- Pushes a rod downward in an upright air cylinder that balances a load, so friction must be low.
- Barrel: 200 mm bore, 6 bar above the piston. Below, it breathes through a valve, which shuts for a second when the piston runs to within 60 mm of the lower ring, so that trapped air cushions the stop.
- Rod: 30 mm in diameter, its end chamfered by 1 mm and tapped M16. It comes from below.
- Two rubber rings, 90 mm outside and 38 mm inside, stop the piston. They are 469 mm apart, and at least 425 mm of that must be travel.
- Seal: U-cup for a 200 mm bore, 184 mm inside, 8 mm high, lips up.
- Guide: split band, 15 mm wide and 1.5 mm thick.
- A screw with a bonded seal, 24 mm across and 1.5 mm thick, holds the rod.
- Quantity: 30 a year.

Travel leaves 44 mm for the piston, so I make it 40 mm high. It is turned from aluminium 6061-T6, light enough to follow the operator's hand, and anodised.

- The body is 199.2 mm across, 0.4 mm clear of the barrel all round. Only band and seal touch.
- The band's groove is 5 mm above the lower face, with a 196.9 mm root. The seal's groove starts at 25 mm, is 9 mm wide and has a 184 mm root. With its lips up, the seal holds the cushion's air only while the pressure above is higher; beyond that, air slips past it upward and the lower ring takes the rest.
- From below, a recess of 30.05 mm, 8 mm deep, centres the rod.
- From above, a 32 mm recess, 19 mm deep, sinks the M16 screw's head and its seal, so the head can't strike the cylinder's end through the stop ring.
- Between them 13 mm of metal remains. The thrust of 18.8 kN bears on 375 mm² of rod end, or 50 MPa.
- The screw's pull comes on top. At the usual 210 N m, an M16 screw of class 8.8 pulls about 80 kN. On the 212 mm² under its seal that is 380 MPa, and 6061-T6 yields at about 240 MPa. So tighten it to only 80 N m, with threadlocker. It then pulls about 30 kN: 142 MPa under the seal and, with the thrust, 130 MPa on the rod end.

The part in CadQuery (millimetres):

```python
"""Piston."""

import cadquery as cq

CLEAR = {4: 4.5, 5: 5.5, 6: 6.6, 8: 9, 10: 11, 12: 13.5, 16: 17.5, 20: 22}
LEAD_IN = 1
BORE = 200
ROD_D = 30
ROD_RECESS = 8
PISTON_H = 40
PISTON_RECESS = 19
PISTON_SEAL = (184, 8, 25)
GUIDE_BAND = (196.9, 15, 5)


d, (seal_root, seal_w, seal_z), (band_root, band_w, band_z) = BORE - 0.8, PISTON_SEAL, GUIDE_BAND

band_groove = cq.Workplane("XY", origin=(0, 0, band_z)).circle(d / 2 + 1).circle(band_root / 2).extrude(band_w)
seal_groove = cq.Workplane("XY", origin=(0, 0, seal_z)).circle(d / 2 + 1).circle(seal_root / 2).extrude(seal_w + 1)

piston = (
    cq.Workplane("XY")
    .circle(d / 2)
    .extrude(PISTON_H)
    .edges("%CIRCLE")
    .chamfer(LEAD_IN)
    .faces(">Z")
    .workplane()
    .cboreHole(CLEAR[16], 32, PISTON_RECESS)
    .faces("<Z")
    .workplane()
    .hole(ROD_D + 0.05, ROD_RECESS)
    .faces("<Z")
    .edges(cq.selectors.RadiusNthSelector(0))
    .chamfer(0.5)
    .cut(band_groove)
    .cut(seal_groove)
)

result = piston
```
